- Presses a reactor coil down onto its rest, so that it can't move along the core's limb.
- Fits the 3 mm gap between the coil's upper end and the underside of the upper yoke, which is 75 mm deep from front to rear.
- Bears on the coil's flank, a band 17 mm wide that runs straight for about 49 mm. Open air ducts lie along the inner side of that band and must not be covered.
- Goes in from the rear, after the yoke is bolted down.
- A fault pushes the coil upwards with 3 kN, and one wedge may have to take all of it.
- Live foil ends 7 mm below the coil's end, so the piece must insulate.
- Up to 180 °C, and varnished in place. 2,400 a year.

A flat strip with a lead-in suits a parallel gap better than a taper, as it bears evenly. It is sawn from G10 laminate in a 180 °C grade, which insulates and stands hammering.

At 15 mm wide it stays 1 mm inside each edge of the 17 mm band, so the duct stays open. It is 50 mm long, about as long as the flank is straight.

The leading end is cut back by 5.2 mm over the 3 mm thickness, so it starts easily under the yoke. That leaves 44.8 mm in contact above, and 3 kN gives 3,000/(15 × 44.8) = 4.5 MPa, which is little for this laminate.

Strips are picked about 0.2 mm over the measured gap, so that they drive in tight. The varnish then locks them.

The part in FreeCAD (millimetres):

```python
"""Top wedge."""

import FreeCAD as App
import Part
from FreeCAD import Vector
from math import radians, tan

HEIGHT = 315
LIMB = 60  # width of a limb and height of a yoke
WINDOW_TOP = HEIGHT - LIMB
COIL_Z = 78
COIL_H = 174
WEDGE_TIP = 60  # degrees off square
REST_W, REST_L = 15, 50  # the rests under the coils and the wedges over them
TOP_WEDGE_T = WINDOW_TOP - COIL_Z - COIL_H
width = REST_W
length = REST_L
thickness = TOP_WEDGE_T

tip = thickness * tan(radians(WEDGE_TIP))
profile = Part.makePolygon([
    Vector(-width / 2, -length / 2, 0),
    Vector(-width / 2, length / 2, 0),
    Vector(-width / 2, length / 2, thickness),
    Vector(-width / 2, tip - length / 2, thickness),
    Vector(-width / 2, -length / 2, 0),
])
strip = Part.Face(profile).extrude(Vector(width, 0, 0))

result = strip
Part.show(result)
```
